A palletizing robot's welded stand needs one corner leg that also carries a junction box. The leg stands on a foot plate 12.7 mm thick and ends under an 18 mm top plate whose upper face is 645 mm above the floor. Rails 63.5 mm wide are welded to two adjacent faces at its foot and at its head, with 475 mm free between them. The box has two M5 screws, one above the other, 92 mm apart and centred 335 mm above the floor; nobody can reach behind them once the stand is welded. The robot loads the leg with up to 5 kN downward and 1.5 kN sideways, and the stand's twist should move the gripper, 1,800 mm out, by less than 0.5 mm. The legs stand 411 mm from the robot's axis. We build 300 a year.

Between foot plate and top plate there are 645 - 18 - 12.7 = 614.3 mm, and that is the sawn length. I use square tube of 63.5 mm, flush with the rails.

Stiffness sets the wall. With 6.35 mm and rounded corners the second moment is about 75 cm⁴, and 1.5 kN shifts the head by 1,500 x 475³ / (12 x 210,000 x 750,000) = 0.085 mm. At 1,800 mm that becomes 0.37 mm. Half the wall would give about 0.65 mm, which is too much. Stress is no issue, at about 20 MPa.

The box's two M5 threads are tapped straight through the wall, which gives nearly eight turns and needs no nut inside. They are drilled in a jig before welding. A separate 5 mm hole at mid-length lets the air out while the ends are welded, so the threads can be plugged against spatter.

The part in FreeCAD (millimetres):

```python
"""Junction leg. It lies along X, which points up in the stand; the origin is on its axis at mid-length, 319.85 mm above the floor."""

import FreeCAD as App
import Part
from FreeCAD import Vector

DOWN = Vector(0, 0, -1)
NEAR = Vector(0, -1, 0)
FRONT = Vector(1, 0, 0)


def pair(at, apart):
    """Two spots, on a line through at."""
    return [at + FRONT * (apart / 2), at - FRONT * (apart / 2)]


STAND_H = 645
TOP_T = 18
TUBE = 63.5
TUBE_WALL = 6.35
TUBE_R = 8
VENT_D = 5
FOOT_T = 12.7
LEG_L = STAND_H - TOP_T - FOOT_T


def through_holes(spots, way, d, depth):
    """Cutters for like holes that start at spots, on a face that looks along way."""
    return [Part.makeCylinder(d / 2, depth + 2, spot + way, -way) for spot in spots]


def vent(h):
    """Lets the air out of a tube while it is welded shut"""
    return through_holes([Vector(0, 0, -h / 2)], DOWN, VENT_D, TUBE_WALL)


def rounded_bar(w, h, length, r):
    bar = Part.makeBox(length, w, h, Vector(-length / 2, -w / 2, -h / 2))
    return bar.makeFillet(r, [e for e in bar.Edges if abs(e.BoundBox.XLength - length) < 0.01])


def box_tube(w, h, length, wall=TUBE_WALL, r=TUBE_R):
    outside = rounded_bar(w, h, length, r)
    inside = rounded_bar(w - 2 * wall, h - 2 * wall, length, r - wall)
    return outside.cut(inside).cut(vent(h))


def make_leg():
    return box_tube(TUBE, TUBE, LEG_L)


JUNCTION_Z, JUNCTION_HOLES = 335, 92
JUNCTION_TAPS = through_holes(pair(Vector(JUNCTION_Z - FOOT_T - LEG_L / 2, -TUBE / 2, 0), JUNCTION_HOLES), NEAR, 5, TUBE_WALL)

leg = make_leg().cut(JUNCTION_TAPS)

result = leg
Part.show(result)
```
